Under a gripper's welded head, each of two gear housings needs a flat, level seat. The head is an 8 mm steel plate, too long and too distorted to machine all over.

From the housing's centre (x along the head, y across):
- The housing has two end plates, 20 mm thick, between x = 50 and 70 on each side. Their top edges are 200 mm long.
- Each has M8 screws at y ±85. An 8 mm dowel stands at (-60, +68) and another at (+60, -68).
- Four more M8 screws, at (±13, ±115), clamp blocks between the end plates.
- The head reaches y = ±110, and ±129 within 30 mm of the centre.
- All seats under the head finish 5 mm below its plate, in one plane.

The shop needs 24 a year.

A local pad means that only small areas are milled instead of a whole head. It is laser-cut from S235, welded under the plate, and then milled in one set-up with the other seats to a finished 5 mm.

The outline is a cross. A rectangle of 140 x 200 mm ends flush with the outer faces of the two end plates and supports their top edges. A strip of 60 x 258 mm runs out to the four outer screws, with 17 mm beside each and 14 mm beyond. It stays within the head's own outline, so no edge hangs free. Corners have 4 mm radii.

Screw holes are 9 mm. The dowel holes are reamed to 8.03 mm, so an 8 mm dowel slides in when the housing is offered up from below but still lines it up. All holes are made after welding, through head and pad together.

The part in build123d (millimetres):

```python
"""Gearbox pad."""

from build123d import *

BOTH = (-1, 1)


def grid(a, b, x=0, y=0):
    """Four points on a rectangle a x b about (x, y)."""
    return [(x + i * a / 2, y + j * b / 2) for i in BOTH for j in BOTH]


CLEAR = {4: 4.5, 5: 5.5, 6: 6.6, 8: 9, 10: 11, 12: 13.5, 16: 17.5, 20: 22}
DOWEL_FREE = {8: 8.03, 10: 10.03}
WORM_HALF = 60
HEAD_PAD_T = 5  # pads under the head, milled in one plane after welding, carry every bearing housing
HOUSING_TOP = WORM_HALF - HEAD_PAD_T
GEARBOX_IN = 100
CHEEK_T = 20
CHEEK_CREST = (100, HOUSING_TOP)
SPACER_SCREW_X = 13
SPACER_SCREW_Y = 115
HANGER_SCREW_Y = 85
HOUSING_DOWEL_Y = 68
GEARBOX_PAD, HEAD_EAR = (GEARBOX_IN + 2 * CHEEK_T, 2 * CHEEK_CREST[0]), (2 * SPACER_SCREW_X + 34, 2 * SPACER_SCREW_Y + 28)


def holes(diameter, points, face=Location(), depth=None):
    with Locations(*[face * Pos(*point) for point in points]):
        Hole(diameter / 2, depth)


def housing_holes(x, side=1):
    """Two screw holes and a dowel hole, over one end plate of the housing."""
    holes(CLEAR[8], [(x, j * HANGER_SCREW_Y) for j in BOTH])
    holes(DOWEL_FREE[8], [(x, side * HOUSING_DOWEL_Y)])


def gearbox_holes(x):
    holes(CLEAR[8], grid(2 * SPACER_SCREW_X, 2 * SPACER_SCREW_Y, x))
    for i in BOTH:
        housing_holes(x + i * (GEARBOX_IN + CHEEK_T) / 2, -i)


with BuildPart() as piece:
    with BuildSketch():
        Rectangle(*GEARBOX_PAD)
        Rectangle(*HEAD_EAR)
        fillet(vertices(), 4)
    extrude(amount=HEAD_PAD_T)
    gearbox_holes(0)

result = piece.part
```
